Small toothed pulleys in a robot's wrist drive have a rim on one side only, so that the belt can be slipped on. The open side has to be closed afterwards.
- Pulley: 20 teeth at 5 mm pitch, 30.7 mm over the tips, bore 14 mm with a 0.3 mm chamfer, flat end face. A keyway 5 mm wide runs out through that face and reaches 9.3 mm from the axis.
- The belt's back runs at 34.1 mm diameter.
- The shaft ends 0.5 mm inside the pulley's face and has an M5 thread. A button-head screw, 9.5 mm across and 2.75 mm high, goes into it.
- The same screw must hold the pulley on its shaft.
- A cover leaves 5 mm beyond the pulley's face, screw head included.
- Up to 5,000 rpm; the belt may brush the edge.
- 1,200 a year.

One disc can do both jobs: guide the belt and act as the shaft's end washer. It is 36 mm across, so it stands 0.95 mm above the belt's back, enough to keep the belt from climbing off.

At 1.5 mm thick it takes 4.25 mm with the screw head, inside the 5 allowed. The head presses at a radius of 4.75 and the pulley's flat face begins at 7.3, outside the bore's chamfer, so the sheet bridges only 2.55 mm, but 4.55 over the keyway. The screw is still tightened lightly, with threadlocker, because full M5 torque would dish the disc. Since the shaft stops 0.5 short, the screw clamps the pulley and not the shaft end.

The hole is 5.5, a plain clearance for M5; the disc need not run perfectly true, because it carries no teeth. DC01 sheet cut by laser needs no tool. The discs are tumbled afterwards, because a raw cut edge would saw at the belt, and then zinc plated.

The model, in build123d:

```python
"""Pulley flange."""

import math
from typing import NamedTuple
from build123d import *

CLEARANCE = {3: 3.4, 4: 4.5, 5: 5.5, 6: 6.6, 8: 9, 10: 11, 12: 13.5, 16: 18}  # ISO 273 medium, except M16, which has 17.5 there


def circle_of(diameter, count, start=0, group=(0,)):
    """Points on a pitch circle: count groups, each with a point at every angle of group."""
    angles = [math.radians(start + 360 * k / count + a) for k in range(count) for a in group]
    return [(diameter / 2 * math.cos(a), diameter / 2 * math.sin(a)) for a in angles]


class Key(NamedTuple):
    """A DIN 6885 A parallel key on the +x side of a shaft."""

    shaft: float
    width: float
    length: float
    sunk: float

    @property
    def floor(self):
        return self.shaft / 2 - self.sunk

    @property
    def roof(self):
        return self.floor + self.width + 0.3


class Plug(NamedTuple):
    """A keyed motor plug. Nose and body are (diameter,) if it is round and (width, thickness) if it is flat."""

    name: str
    nose: tuple
    body: tuple
    length: float
    nut: int = 0  # thread of a round plug's coupling nut


class Frame(NamedTuple):
    """The standard face of a servo motor; the shaft stands on z = 0 and the body hangs below."""

    square: float
    corner: float
    flange: float
    pilot: float
    pilot_height: float
    holes: list
    shoulder: float
    shaft_end: float
    end_thread: int
    key: Key
    key_z: float
    seal: tuple  # shaft, housing and width of the oil seal
    plugs: tuple  # for power and brake, and for the encoder


SMALL_PLUGS = Plug("Small plug", (8, 4.6), (13, 7.2), 12), Plug("Small encoder plug", (9.6, 3.4), (13, 7.2), 12)
SMALL = Frame(60, 10.5, 7, 50, 3, circle_of(70, 4, 45), 4, 30, 5, Key(14, 5, 10, 3), 22.5, (17, 28, 6), SMALL_PLUGS)  # 60 servo flange, shaft 14 x 30
BELT_PITCH = 5
SMALL_PULLEY = 20
PULLEY_FLANGE = 1.5


def pulley_radius(teeth):
    return round(teeth * BELT_PITCH / (2 * math.pi) - 0.57, 2)  # the cords lie 0.57 above the tips


with BuildPart() as disc:
    with BuildSketch():
        Circle(round(pulley_radius(SMALL_PULLEY) + 2.5))
        Circle(CLEARANCE[SMALL.end_thread] / 2, mode=Mode.SUBTRACT)
    extrude(amount=PULLEY_FLANGE)

result = disc.part
```
